Six of these tune the head of a drum pad, 240,000 a year, each turned by a drum key for a 5 mm square and pulling with 200 N. Below the face that presses on the washer (5.3 mm bore), the rod passes a hoop with a 5.6 mm hole and screws into an M5 × 0.8 nut 10 mm long, whose top is 20.7 mm down at finger-tight and 12.7 mm down at the end of tuning. The space under the nut is open, and hands touch the head.

At 240,000 a year this is a cold-heading job: C10C wire, headed in two blows with the square formed in the die, then thread rolled and plated. The stress is low, 200 N on 14 mm² or 14 MPa, so soft heading steel will do.

The rod is 35 mm long under its collar, so its end passes right through the nut even at finger-tight and all 10 mm of thread carry. The thread begins 11.5 mm below the collar. At the end of tuning that is still 1.2 mm above the nut, so the plain shank never jams in it. The shank is 4.5 mm, near the size from which the thread is rolled, and it leaves the hoop room to tilt.

The collar, 7.5 mm across and 2 mm high, covers the washer's bore. The square stands 6.5 mm above it, with its corners rounded to 6.5 mm.

The part in CadQuery (millimetres):

```python
"""Tension rod."""

import cadquery as cq

ROD_D = 5
ROD_SHANK_D = 4.5
ROD_L = 35
ROD_PLAIN_L = 11.5
COLLAR_D, COLLAR_H, SQUARE, SQUARE_CORNER_D, ROD_HEAD_H = 7.5, 2, 5, 6.5, 8.5


def rod_profile(thread_d, head_d):
    """Half section of a tension rod; the collar bears at z = 0."""
    shank, tip = ROD_SHANK_D / 2, thread_d / 2
    return [(0, -ROD_L), (shank - 0.4, -ROD_L), (tip, 0.6 - ROD_L), (tip, -ROD_PLAIN_L), (shank, -ROD_PLAIN_L),
            (shank, 0), (COLLAR_D / 2, 0), (COLLAR_D / 2, COLLAR_H - 0.5),
            (head_d / 2, COLLAR_H), (head_d / 2, ROD_HEAD_H - 0.6), (head_d / 2 - 1, ROD_HEAD_H), (0, ROD_HEAD_H)]


rod = (
    cq.Workplane("XZ")
    .polyline(rod_profile(ROD_D, SQUARE_CORNER_D))
    .close()
    .revolve(360, (0, 0), (0, 1))
)
around_square = (
    cq.Workplane("XY")
    .workplane(offset=COLLAR_H)
    .circle(COLLAR_D)
    .rect(SQUARE, SQUARE)
    .extrude(ROD_HEAD_H)
)

result = rod.cut(around_square)
```
